Two equal arms carry the slewing plate of a rope arm above a forestry machine's hood. Each starts on a pad beside a lengthwise guard tube. Taking that tube's axis as datum, the pad's face lies 43 mm out, and its normal leans 25 degrees from the vertical toward the machine's middle. From there the arm must rise and run level under the slewing plate, whose underside is 277 mm above the datum, and reach 455 mm across, where a welded cap closes its end. A prop under the plate, 450 mm across, shares the load. Rope pull bends each arm by an estimated 4.7 kN m at worst. Weather, mud and branches reach it. 200 a year.

Rising square off the pad and then running level takes one bend of 65 degrees, so a bent tube does the job without a welded knee at the most loaded place.

I choose S355 tube of 63.5 x 10 mm. Its section modulus is 19,600 mm³, so 4.7 kN m gives 240 MPa, against a yield of 355. With a 5 mm wall the modulus falls to 12,500 and the stress rises to 377 MPa, which would fail. The load is an estimate, and a pull test has to confirm it.

The bend radius of 130 mm is about twice the diameter. It leaves 145 mm of straight tube at the pad and 258 on the level, enough for the bender to grip and for the plate to rest on. The level part's axis lies 245 mm above the datum, so its top touches the slewing plate along a line that can be welded.

The part in CadQuery (millimetres):

```python
"""Boom tube. x and z are the machine's: the guard tube's axis runs along y at x = -350, z = 1330, and z points up. y = 0 is the arm's own middle plane."""

import math
import cadquery as cq


def polar(r, angle, centre=(0, 0)):
    return centre[0] + r * math.cos(math.radians(angle)), centre[1] + r * math.sin(math.radians(angle))


T8 = 7.94
GUARD_D = 70
GUARD_X = -350
GUARD_Z = 1330
BOOM_WALL = 10
BOOM_D = 63.5
BOOM_R = 130
BOOM_LEAN = 25
BOOM_Z = 1575
BOOM_FOOT = polar(GUARD_D / 2 + T8, 90 - BOOM_LEAN, (GUARD_X, GUARD_Z))
BOOM = [BOOM_FOOT, (GUARD_X + (BOOM_Z - GUARD_Z) * math.tan(math.radians(BOOM_LEAN)), BOOM_Z), (105, BOOM_Z)]

# length of straight taken up by the bend on each side of the corner
setback = BOOM_R * math.tan(math.radians(90 - BOOM_LEAN) / 2)

path = (
    cq.Workplane("XZ")
    .moveTo(*BOOM[0])
    .lineTo(*polar(-setback, 90 - BOOM_LEAN, BOOM[1]))
    .tangentArcPoint((BOOM[1][0] + setback, BOOM_Z), relative=False)
    .lineTo(*BOOM[2])
)

foot = cq.Plane(
    origin=(BOOM_FOOT[0], 0, BOOM_FOOT[1]),
    xDir=(0, 1, 0),
    normal=(math.sin(math.radians(BOOM_LEAN)), 0, math.cos(math.radians(BOOM_LEAN))),
)

result = (
    cq.Workplane(foot)
    .circle(BOOM_D / 2)
    .circle(BOOM_D / 2 - BOOM_WALL)
    .sweep(path)
)
```
